- The inner half of a swinging gearbox that drives one wheel of a robot vacuum cleaner. It carries the motor and swings about the motor's axis, by 28 degrees.
- Datum: motor axis at x = 0; gear-side face z = 0, robot's middle toward −z; mm.
- Motor: can 24.4 across and 30.8 long, boss 6.2, two M2.5 threads at y ±8.5. It gets warm.
- Gear pins, 2 across, at x 10, 23.2 and 39.3, feet at z −1.85. Output axle at x 58.5, in a bush 6 x 8 x 8 from z −8 to 0.
- Gear tray: closes on z = 0, with bosses for 2.2 screws at (17, ±12.6) and (76.9, 0). A spring pulls on it with 19 N, 24 mm from the motor's axis, and presses the wheel down.
- Chassis saddle: bore 27.8, z −26 to −23.5.
- Wheel: radius 35, beginning at z −3.5, but hollow within radius 27 as far as z −8.3. It carries up to 17 N at z −12.5; the axle's other bush is centred at z 11.25.
- Left and right gearboxes: 100,000 a year.

Everything in the brief but the spring, which pulls on the tray, lies symmetrically about the line from motor to axle. I keep the plate so too, and one mould serves left and right. PA6 with 30% glass stays stiff beside a warm motor and under the spring and wheel loads.

- The plate is 2.5 mm thick, which leaves 1 mm to the tyre.
- A sleeve round the motor reaches to z −26. Its end, 27.4 mm across, runs in the saddle as the trunnion, and a shoulder behind it keeps the arm from wandering inward. With the motor on the pivot, its leads only twist.
- The near bush carries 17 × 23.75 / 15.25 = 26 N, so a 13 mm boss supports it over its full 8 mm.
- The pins stand in blind bores of 2.05 mm, each with a raised seat of 0.3 mm on which its gear runs.
- The gate is on the free edge beside the bush, clear of the trunnion.

CAD program (CadQuery, mm):

```python
"""Motor plate."""

import math
import cadquery as cq

WALL, THIN = 2.5, 2.0
DRAFT = 1.0
CLEAR, BOSS = 2.6, 5.2  # for 2.2 thread-forming screws


def polar(r, angle, about=(0, 0)):
    return about[0] + r * math.cos(math.radians(angle)), about[1] + r * math.sin(math.radians(angle))


PINION = 12
PIN_D = 2
WHEEL_STAGES = ((0.5, 28), (0.6, 32), (0.7, 34), (0.8, 36))
MOTOR_BOSS = 6.2
BOSS_PLAY = 0.06

# Shafts in a row from the motor's at the origin to the output
WHEEL_SHAFTS = [(0, 0)]
for module, teeth in WHEEL_STAGES:
    WHEEL_SHAFTS.append((WHEEL_SHAFTS[-1][0] + module * (PINION + teeth) / 2, 0))

ARM = WHEEL_SHAFTS[-1][0]
ARM_Y = 127.5
ARM_SCREWS = [(17, 12.6), (17, -12.6), (ARM + 18.4, 0)]
CURB_Y0 = 101.5

MOTOR_SCREWS = [(0, 8.5), (0, -8.5)]
PINS, PIN_FOOT = WHEEL_SHAFTS[1:-1], -1.85
PIN_TOP = 0.3

# The plate: a belt round the motor and output ends, with bosses for the screws
r0, r1 = 11.2 + THIN, 15.8 + THIN
lean = math.degrees(math.acos((r0 - r1) / ARM))
plate = (
    cq.Workplane("XY")
    .moveTo(*polar(r0, lean))
    .threePointArc((-r0, 0), polar(r0, -lean))
    .lineTo(*polar(r1, -lean, (ARM, 0)))
    .threePointArc((ARM + r1, 0), polar(r1, lean, (ARM, 0)))
    .close()
    .extrude(-WALL)
    .pushPoints(ARM_SCREWS)
    .circle((BOSS + 0.2) / 2)
    .extrude(-WALL)
    .pushPoints(PINS)
    .circle(5 / 2)
    .extrude(PIN_TOP)
)

# The sleeve round the motor is the arm's inner trunnion
reach = ARM_Y - CURB_Y0
sleeve = (
    cq.Workplane("XZ")
    .polyline([
        (12.3, -WALL), (12.55, -reach), (13.68, -reach), (13.73, 2.9 - reach),
        (14.05, 2.9 - reach), (14.35, 0), (12.3, 0),
    ])
    .close()
    .revolve(360, (0, 0, 0), (0, 1, 0))
)
trunnion = cq.Workplane("XY", origin=(ARM, 0, -WALL)).circle(13 / 2).extrude(WALL - 8, taper=DRAFT)
plate = plate.union(sleeve).union(trunnion)

# Bores
plate = (
    plate.copyWorkplane(cq.Workplane("XY", origin=(0, 0, PIN_TOP)))
    .pushPoints([(ARM, 0)])
    .hole(8)
    .pushPoints([(0, 0)])
    .hole(MOTOR_BOSS + BOSS_PLAY)
    .pushPoints(MOTOR_SCREWS)
    .hole(2.8)
    .pushPoints(ARM_SCREWS)
    .hole(CLEAR)
    .pushPoints(PINS)
    .hole(PIN_D + 0.05, PIN_TOP - PIN_FOOT + 0.05)
)

# Chamfers at the mouths of the bores
plate = plate.faces(">Z").edges(cq.selectors.RadiusNthSelector(0)).chamfer(0.3 - 0.05 / 2)
plate = plate.edges(
    cq.selectors.BoxSelector((ARM - 5, -5, -8.1), (ARM + 5, 5, -7.9), boundingbox=True)
).chamfer(0.5)
plate = plate.edges(
    cq.selectors.BoxSelector((-4, -4, -WALL - 0.1), (4, 4, -WALL + 0.1), boundingbox=True)
).chamfer(0.3 - BOSS_PLAY / 2)

result = plate
```
